In each of a drive shaft's two universal joints, this block holds the crossed pins: one Ø8 × 45 pin right through and two Ø8 × 18 pins that meet it from the sides, all m6. The pins turn in bushes in two forks, whose flanges leave 28 mm between them; each fork's arch is a half circle of 15 mm radius, centred 8 mm from the pins, in metal 16 mm thick. The joint bends up to 43° while it passes 7 N m, and 2 kN can pull along the shaft. Output is 120 a year.

The pins must stay tight while the bushes turn on them, so the holes are reamed to 7.98 mm for a press fit. I mill the block from 303 stainless, which cuts easily and is strong enough for the 3 mm walls that a 14 mm thickness leaves beside the holes. Both holes cross in the middle, so the joint's two axes meet. Each short pin has about 10 mm of grip.

The block is 27.9 mm square, which leaves 0.1 mm of end play between the bush flanges.

Its corners are cut back by 7 mm. At 43° a full corner would rise nearly 14 mm beside the fork, where the arch gives only 13.5 mm. The edges have 1 mm chamfers that lead the block in between the bushes, and the holes have lead-ins for the pins.

The model, in build123d:

```python
"""Spider."""

import math
from build123d import *

LEAD = 0.5  # lead-in chamfer
PRESS = 0.02  # holes for pressed m6 pins and bearings are so much under size
PIN_D = 8
SPIDER, SPIDER_T, SPIDER_CORNER, SPIDER_LEAD = 27.9, 14, 7, 1  # 0.1 of end play between the bushes


def sin(degrees):
    return math.sin(math.radians(degrees))


def cos(degrees):
    return math.cos(math.radians(degrees))


def ring_of(radius, count, start=0):
    return [(radius * cos(start + 360 * k / count), radius * sin(start + 360 * k / count)) for k in range(count)]


def face_at(point, normal):
    return Plane(origin=point, z_dir=normal).location


def turned(*outline):
    """A body of revolution about z from (radius, z) corners; a third number is the radius of the arc that leads there."""
    with BuildPart(mode=Mode.PRIVATE) as body:
        with BuildSketch(Plane.XZ):
            with BuildLine():
                for a, b in zip(outline, outline[1:] + outline[:1]):
                    RadiusArc(a[:2], b[:2], b[2]) if len(b) > 2 else Line(a[:2], b[:2])
            make_face()
        revolve(axis=Axis.Z)
    return body.part


def lead_in(d):
    """The chamfer at the mouth of a bore that runs down from z = 0."""
    return turned((0, 0), (d / 2 + LEAD, 0), (d / 2 - LEAD, -2 * LEAD), (0, -2 * LEAD))


def cut(tool, *places):
    with Locations(*(places or [(0, 0, 0)])):
        add(tool, mode=Mode.SUBTRACT)


with BuildPart() as spider:
    with BuildSketch() as flat:
        Rectangle(SPIDER, SPIDER)
        chamfer(flat.vertices(), SPIDER_CORNER)
    extrude(amount=SPIDER_T / 2, both=True)
    chamfer(spider.edges().filter_by(Axis.Z, reverse=True), SPIDER_LEAD)  # leads it in between the bushes
    for turn in ((0, 90, 0), (90, 0, 0)):
        Cylinder((PIN_D - PRESS) / 2, SPIDER, rotation=turn, mode=Mode.SUBTRACT)
    cut(lead_in(PIN_D), *[face_at((x, y, 0), (x, y, 0)) for x, y in ring_of(SPIDER / 2, 4)])

result = spider.part
```
